A hotel robot needs a black cover for the right flank of its base, hiding wheel and chassis from view; 2,000 a year. With x to the robot's left, y rearward and z up from the floor on the centre plane, the neighbours are a white shell above and in front, whose rim is 14 mm deep and has ribs inside it at y -66 and -4 to back the cover's upper edge; a rear cover ending at x -92; and a floor pan with screw bosses (for 2.9 mm thread-forming screws) that end at z 33, at x -138 and y -196, -40 and 8. The tyre is 140 mm across about y -120, z 70, with its outer face at x -147. Behind it a castor swivels about x -76, y 82 and sweeps a radius of 31 mm. Nothing may pass x -175 or hang below z 20, and a shoe may push inward with 100 N at y -40, z 90.

Two thousand a year of a doubly curved skin calls for injection moulding, in ABS with a 2.2 mm wall.

The upper edge goes up about 7 mm behind the shell's rim, where the shell's ribs back it, so no screw shows. Below the rim the wall swells to about x -172 and then tucks under toward the lower edge at z 22. That keeps it outside the tyre, and a curved wall resists a shoe better than a flat one. The tuck runs out between y 60 and 105, so the tail stands upright, clear of the castor.

Three tabs reach inward to the pan's bosses. Each has a closed 3.4 mm hole, so the cover cannot slide off its screws. The holes lie across the mould's pull, which runs along x, so they are drilled in a jig after moulding. The push at z 90 is shared between these tabs and the shell's ribs; the deflection is to be tested. The rear end stops at x -92.3, leaving a 0.3 mm seam.

CAD program (CadQuery, mm):

```python
"""Side cover right."""

import math
import cadquery as cq

WALL, THIN = 2.5, 2.2  # large and small covers
SEAM = 0.3  # the gap between two covers
RIM = 14  # the depth of the shell's rim
SKIRT_Z = 22
BASE_HALF = 161
BASE_PROFILE = [(-227.5, -10), (-226, 78), (-225, 130), (-222, 119), (-65, 217), (75, 170), (160, 149)]
BASE_CROWN_FRONT, BASE_CROWN_TOP = 11, 6
BASE_PLAN = [(BASE_HALF, -170), (BASE_HALF, -120), (BASE_HALF + 1, -80), (BASE_HALF + 1, -45), (BASE_HALF + 1, -15), (BASE_HALF - 3, 20),
             (145, 57), (122, 89), (86, 110), (44, 119), (0, 121)]
SKIRT_BULGE, SKIRT_TUCK = 13.5, 16.5
TUCK_END = (60, 105)  # between these y the tuck runs out: the tail is upright round the castors
REAR_COVER_HALF = 92
DECK_Z = 171
CLEAR = {2: 2.4, 3: 3.4, 4: 4.5, 5: 5.5, 6: 6.6}  # clearance holes, ISO 273
TAB_Z = 33
SIDE_TABS = [(138, -196), (138, -40), (138, 8)]


def ease(u):
    u = min(max(u, 0), 1)
    return u * u * (3 - 2 * u)


def mix(a, b, u):
    return a + (b - a) * u


def bezier(points, u):
    return points[0] if len(points) == 1 else bezier([mix(a, b, u) for a, b in zip(points, points[1:])], u)


def smooth(half, steps=3):
    """Points on the B-spline of a half outline that begins and ends on x = 0."""
    p = [cq.Vector(x, y) for x, y in [(-half[1][0], half[1][1]), *half, (-half[-2][0], half[-2][1])]]
    spots = [(i, k / steps) for i in range(len(half) - 1) for k in range(steps)] + [(len(half) - 2, 1)]
    return [(p[i] * (1 - u) ** 3 + p[i + 1] * (3 * u ** 3 - 6 * u * u + 4) + p[i + 2] * (1 + 3 * u + 3 * u * u - 3 * u ** 3) + p[i + 3] * u ** 3) / 6 for i, u in spots]


def outward(half):
    """The outward direction, in plan, at each point of a half outline."""
    ways = [cq.Vector(b.y - a.y, a.x - b.x).normalized() for a, b in zip(half, half[2:])]
    return [cq.Vector(0, -1), *ways, cq.Vector(0, 1)]


def hoop(half):
    """The closed outline through a half outline and its mirror image."""
    sides = [[cq.Vector(side * p.x, p.y, p.z) for p in half[::side]] for side in (1, -1)]
    return cq.Wire.assembleEdges([
        cq.Edge.makeSpline(p, tangents=[cq.Vector(p[1].x, 0, 0), cq.Vector(-p[-2].x, 0, 0)], parameters=list(range(len(p))), scale=False)
        for p in sides
    ])


def span(a, b, count):
    return [mix(a, b, k / (count - 1)) for k in range(count)]


class Profile:
    """A side profile, measured along its length; it runs on straight past its end."""

    def __init__(self, control):
        self.points = [bezier([cq.Vector(0, *p) for p in control], u) for u in span(0, 1, 601)]
        self.run = [0]
        for a, b in zip(self.points, self.points[1:]):
            self.run.append(self.run[-1] + (b - a).Length)
        ways = [(b - a).normalized() for a, b in zip(self.points[:1] + self.points, self.points[1:] + self.points[-1:])]
        self.normals = [cq.Vector(0, -w.z, w.y) for w in ways]

    def at(self, x, s, depth):
        i = min(max(sum(r <= s for r in self.run) - 1, 0), len(self.run) - 2)
        u = (s - self.run[i]) / (self.run[i + 1] - self.run[i])
        return cq.Vector(x, 0, 0) + mix(self.points[i], self.points[i + 1], u) - mix(self.normals[i], self.normals[i + 1], min(max(u, 0), 1)) * depth

    def s(self, y=None, z=None):
        values, goal = ([p.y for p in self.points], y) if z is None else ([p.z for p in self.points], z)
        i = next((k for k, v in enumerate(values) if v > goal), len(values) - 1)
        return mix(self.run[i - 1], self.run[i], (goal - values[i - 1]) / (values[i] - values[i - 1]))


BASE = Profile(BASE_PROFILE)


def base_point(x, s, depth=0.0):
    crown = mix(BASE_CROWN_FRONT, BASE_CROWN_TOP, ease((s - 80) / 170))
    return BASE.at(x, s, depth + crown * (x / BASE_HALF) ** 2)


def skirt_plan(z, w):
    """The black lower body at a height, w inside its outside. It fits inside the shell's rim, swells below it and tucks under."""
    plan = smooth([(0, -330), (BASE_HALF, -330), (BASE_HALF, -290), (BASE_HALF, -250), (BASE_HALF, -210), *BASE_PLAN], 2)

    def swell(y, z):
        below = (base_point(BASE_HALF, BASE.s(y=max(y, -200))).z - RIM - 2 - z) / 56
        tuck = SKIRT_TUCK * (max(0, 72 - z) / (72 - SKIRT_Z)) ** 2.2 * mix(1, 0.7, ease((y + 20) / 90))
        tuck *= 1 - ease((y - TUCK_END[0]) / (TUCK_END[1] - TUCK_END[0]))
        return (SKIRT_BULGE * ease(below) - tuck) * ease((y + 205) / 85) - WALL - SEAM + 0.012 * (150 - z) * ease((-120 - y) / 80)
    return [cq.Vector(p.x, p.y, z) + n * (swell(p.y, z) - w * math.hypot(1, swell(p.y, z + 0.5) - swell(p.y, z - 0.5))) for p, n in zip(plan, outward(plan))]


def skirt_body(w):
    """It runs on past the nose, above the rim and below the skirt line."""
    plans = [skirt_plan(z, w) for z in span(SKIRT_Z - 4 - bool(w), DECK_Z + bool(w), 13)]
    return cq.Workplane(obj=cq.Solid.makeLoft([hoop(plan) for plan in plans]))


def skirt_zone():
    """The part of the lower body that the covers take: from the skirt line to just inside the shell's rim."""
    line = [base_point(BASE_HALF, s, 7) for s in span(BASE.s(z=SKIRT_Z) - 6, BASE.s(y=150), 24)]
    side = (
        cq.Workplane("YZ")
        .spline([(p.y, p.z) for p in line])
        .lineTo(line[-1].y, 0)
        .lineTo(line[0].y, 0)
        .close()
        .extrude(201)
    )
    block = cq.Workplane(origin=(REAR_COVER_HALF + SEAM, -300, SKIRT_Z)).box(150, 600, 278, centered=False)
    return side.intersect(block, clean=False)


def cover_tab(length):
    """A cover's tab, with a hole for the screw into the pan's boss; it runs along x to the cover's wall."""
    side_view = [(u, WALL / 2 + k * (WALL / 2 + u / 95)) for u, k in ((-6, -1), (length, -1), (length, 1), (-6, 1))]
    plan = (
        cq.Workplane(origin=(0, 0, -1))
        .polyline([(length - 1, 7), (-5, 6.3), (-5, -6.3), (length - 1, -7)])
        .close()
        .moveTo(0, 0)
        .circle(CLEAR[3] / 2)
        .extrude(WALL + 2)
        .edges("|Z and <X")
        .fillet(1.5)
    )
    return plan.intersect(cq.Workplane("XZ").polyline(side_view).close().extrude(9, both=True))


def make_side_cover_left():
    tab = cover_tab(40)
    inside = skirt_body(THIN)
    for x, y in SIDE_TABS:
        inside = inside.cut(tab.translate((x, y, TAB_Z)), clean=False)
    return skirt_body(0).intersect(skirt_zone(), clean=False).cut(inside, clean=False)


result = make_side_cover_left().mirror("YZ")
```
